- Closes one upright corner of a sealed transformer tank, between two corrugated side walls of 1.0 or 1.5 mm sheet.
- Datum: the tank's square inner corner, at the height of the pan's upper edge.
- The two walls end 28 mm from that corner, one along each side. Their edges run from 15 mm below the datum to 665 mm above it, with outer faces in line with the inner faces of pan and band.
- The pan, 5 mm thick, stands outside the part below the datum. A band, 8 mm thick, does the same from 650 mm up.
- A stiffening frame inside the pan limits the part to 25 mm below the datum.
- Every seam must hold oil at 31 kPa under to 32.5 kPa over the air's pressure.
- Outdoors, -25 to +40 °C, with oil up to 100 °C.
- Four in each tank: 2,000 a year.

A corrugated wall can be folded on the flat between two fins, but not where the sheet changes from 1.0 to 1.5 mm, as it does at two of the four corners. So a separate piece joins the two walls, the same at all four. I make it a plain angle, laser-cut from 2 mm S235 and folded once along its length. The fold leaves no seam on the corner itself.

Both legs are 28 mm and butt against the walls' edges. The outer bend radius is 4 mm, so each seam lies on flat sheet, 24 mm from the bend, with the outer faces flush.

The angle is 680 mm long. It covers the 650 mm opening and laps 15 mm behind both pan and band, as the walls' edges do, so the horizontal seams run on round the corner at one height. The lower end stays 10 mm above the stiffening frame.

The inside bend radius is 2 mm. Outside, the round corner leaves a gap of 4 x 0.414 = 1.7 mm to the square corner of pan and band, which the weld has to fill.

CAD program (FreeCAD, mm):

```python
"""Tank corner. A folded angle, butt-welded between two fin walls and lapped like them; it lies along x, its low end toward -x.

The origin is on the tank's square inner corner, halfway up the part: 325 above the datum.
"""

import math

import FreeCAD as App
import Part
from FreeCAD import Vector

CORNER_T = 2
FIN_H = 650
CORNER_LEG = 28
WALL_LAP = 15  # inside pan and band

half_length = FIN_H / 2 + WALL_LAP
inner_radius = CORNER_T
outer_radius = inner_radius + CORNER_T
bend = outer_radius  # y and z of the bend's axis


def point(y, z):
    """A point of the section, at the low end of the corner."""
    return Vector(-half_length, y, z)


def bend_arc(start, end, radius):
    """A quarter circle round the bend's axis."""
    middle = bend - radius * math.cos(math.radians(45))
    return Part.Arc(start, point(middle, middle), end).toShape()


# The ends of the bend, outside and inside, then the tips of both legs, where the walls are welded on
outer_y = point(bend, 0)
outer_z = point(0, bend)
inner_y = point(bend, CORNER_T)
inner_z = point(CORNER_T, bend)
tip_y = [point(CORNER_LEG, 0), point(CORNER_LEG, CORNER_T)]
tip_z = [point(0, CORNER_LEG), point(CORNER_T, CORNER_LEG)]

section = Part.Wire([
    Part.makeLine(tip_y[0], outer_y),
    bend_arc(outer_y, outer_z, outer_radius),
    Part.makeLine(outer_z, tip_z[0]),
    Part.makeLine(tip_z[0], tip_z[1]),
    Part.makeLine(tip_z[1], inner_z),
    bend_arc(inner_z, inner_y, inner_radius),
    Part.makeLine(inner_y, tip_y[1]),
    Part.makeLine(tip_y[1], tip_y[0]),
])

result = Part.Face(section).extrude(Vector(2 * half_length, 0, 0))
Part.show(result)
```
